- Keeps stray magnetic fields, from a brake coil and nearby motors, off an angle sensor
- Datum: the end plate's face that it stands on, on the shaft's axis
- End plate: recess 30 across; M2 screws at ±10 pass through
- A plastic carrier, 24.6 across, stands inside it; its centring spigot, 14.2 across, passes through to the plate
- A magnet holder 11 across turns in the middle, its magnet ending at 10
- Circuit board 27.6 across, from 12.8 to 14
- Surrounding cap: 32.2 inside at its narrowest
- Indoors behind seals, up to about 100 °C
- 50,000 a year

A field is best led round the sensor through soft iron, so the shield is a cup of DC01 steel that encloses magnet and board from the side and from the brake's end. The open end faces away from the brake and lets the board in.

It is 29.4 mm outside with a 0.61 mm wall, which leaves 0.29 mm round the board and drops into the recess. At 14 mm high it reaches the board's far face. The inner corner radius of 1.5 mm still leaves the floor flat under the carrier.

The blank is about 1.7 times the cup's diameter, so one draw is enough; the rim is then trimmed. A 14.6 mm hole passes the carrier's spigot and two of 2.2 mm the screws that clamp it. Zinc keeps rust away.

The model, in OpenSCAD:

```openscad
// Encoder shield.

$fn = 180;

REGISTER_D = 14.4;
SHIELD_D = 29.4;
SHIELD_T = 0.61;
SHIELD_H = 14;
SHIELD_R = 1.5;
ENCODER_PCD = 20;

eps = 0.01;

function arc(centre, r, from, to, steps = 24) =
    [for (k = [0:steps])
        let (a = from + (to - from) * k / steps)
        centre + r * [cos(a), sin(a)]];

// Half the section of the shield, as (radius, z).
module section() {
    t = SHIELD_T;
    bore_r = (REGISTER_D + 0.2) / 2;
    outer_r = SHIELD_D / 2;
    bend = [outer_r - t - SHIELD_R, t + SHIELD_R];

    polygon(concat(
        [[bore_r, 0]],
        arc(bend, SHIELD_R + t, -90, 0),
        [[outer_r, SHIELD_H], [outer_r - t, SHIELD_H]],
        arc(bend, SHIELD_R, 0, -90),
        [[bore_r, t]]
    ));
}

module shield() {
    difference() {
        rotate_extrude() section();
        for (a = [0, 180])
            rotate([0, 0, a])
                translate([ENCODER_PCD / 2, 0, -eps])
                    cylinder(d = 2.2, h = SHIELD_T + 2 * eps);
    }
}

shield();
```
